Two of these hold a 76 x 26 x 1 mm glass slide on a microscope's stage. Each should press with about 1 N, so that the slide can still be pushed by hand.

Datum: the stage's centre, y rearward, z = 0 on its surface. The clips turn on posts at (±29, 41.5). A post has a 4 mm shoulder, 6 mm high, under a 7.5 mm head. A coil spring of 6.6 mm outside diameter stands around the shoulder and pushes the clip up against the head with about 18 N. Contact with the slide should lie near (±13, -3), which leaves the 10 mm field clear.

The user pushes the slide in from the front without lifting the clips, and swings them aside to take out the stage's glass plate. Samples may touch them, and they are wiped with 70% ethanol. At 10,000 microscopes a year we need 20,000.

The clip has to be a spring and withstand ethanol, so it is blanked and bent from 0.5 mm stainless spring steel 301.

From post to contact it is 16 mm across and 44.5 mm forward, which gives a reach of 47 mm. Beside the post the strip steps down at 42 degrees, then falls at only 4 degrees as a long, soft blade. It is bent further than it sits, so that a preload adds to the slide's lift. The program draws it free, with the rounded toe 0.63 mm below the stage's surface; in place, the stage holds the toe up. The blade's stiffness is about 0.57 N/mm (3 x 190,000 x 0.094 / 43³ = 0.67 at the full 9 mm width, less for the taper and for the length of the step). At 3 degrees from the same knee the free toe would just touch the bare stage, and a 1 mm slide, lifting it by only 1 mm, would be pressed with 0.6 N, not 1 N. At 4 degrees the slide lifts the toe by 1.63 mm, and the clip presses with 1.63 x 0.57 = 0.9 N, which is about the 1 N wanted. The blade narrows from 9 to 3.6 mm, so it hides little of the object.

The last 3 mm rise at 26 degrees. The lip's underside ends 1.4 mm above the toe, so the 1 mm slide runs in beneath it.

Lifted with 18 x 3.75 / 43 = 1.6 N, the whole clip rocks on its coil spring and bends no further. The stress beside the post's head is then 1.6 x 43 / (9 x 0.5² / 6) = 183 MPa, far below yield.

A 4.3 mm hole turns freely on the shoulder. Behind it, a 14 mm tail takes the finger that swings the clip.

The part in build123d (millimetres):

```python
"""Stage clip. The origin is on the post's axis, level with the stage's surface; the blade runs toward -y, and on the stage it is turned 20 degrees inward."""

from math import radians, tan
from build123d import *

CLIP_T = 0.5
CLIP_W = 9
CLIP_TIP = 3.6
CLIP_R = 2
CLIP_HOLE = 4.3
CLIP_TAIL, CLIP_KNEE, CLIP_REACH, CLIP_LIP = 14, 6, 47, 3
CLIP_ANGLES = (42, 4, 26)  # the step and the blade fall, the lip rises
POST_H = 6


def slope(angle):
    return tan(radians(angle))


def clip_path():
    """The middle of the clip's strip, from its tail to its lip."""
    step, blade, lip = map(slope, CLIP_ANGLES)
    top, toe = POST_H - CLIP_T / 2, CLIP_T / 2 - 0.67  # free, the rounded toe hangs 0.63 below the stage's surface, for preload
    knee = (top - toe - blade * (CLIP_REACH - CLIP_KNEE)) / (step - blade)
    return [(CLIP_TAIL, top), (-CLIP_KNEE, top), (-CLIP_KNEE - knee, top - step * knee), (-CLIP_REACH, toe), (-CLIP_REACH - CLIP_LIP, toe + lip * CLIP_LIP)]


def clip_plan(knee, tip):
    with BuildSketch() as plan:
        Polygon((CLIP_W / 2, CLIP_TAIL), (-CLIP_W / 2, CLIP_TAIL), (-CLIP_W / 2, knee), (-CLIP_TIP / 2, tip), (CLIP_TIP / 2, tip), (CLIP_W / 2, knee), align=None)
        fillet(plan.vertices().group_by(Axis.Y)[-1], CLIP_W / 2 - 0.5)
        fillet(plan.vertices().group_by(Axis.Y)[0], CLIP_TIP / 2 - 0.3)
        Circle(CLIP_HOLE / 2, mode=Mode.SUBTRACT)
    return plan.sketch


path = clip_path()
with BuildPart() as clip:
    with BuildSketch(Plane.YZ):
        with BuildLine():
            FilletPolyline(*path, radius=CLIP_R + CLIP_T / 2)
            offset(amount=CLIP_T / 2)
        make_face()
    extrude(amount=CLIP_W, both=True)
    extrude(clip_plan(path[2][0] - 3, path[-1][0]), 2 * POST_H, both=True, mode=Mode.INTERSECT)

result = clip.part
```
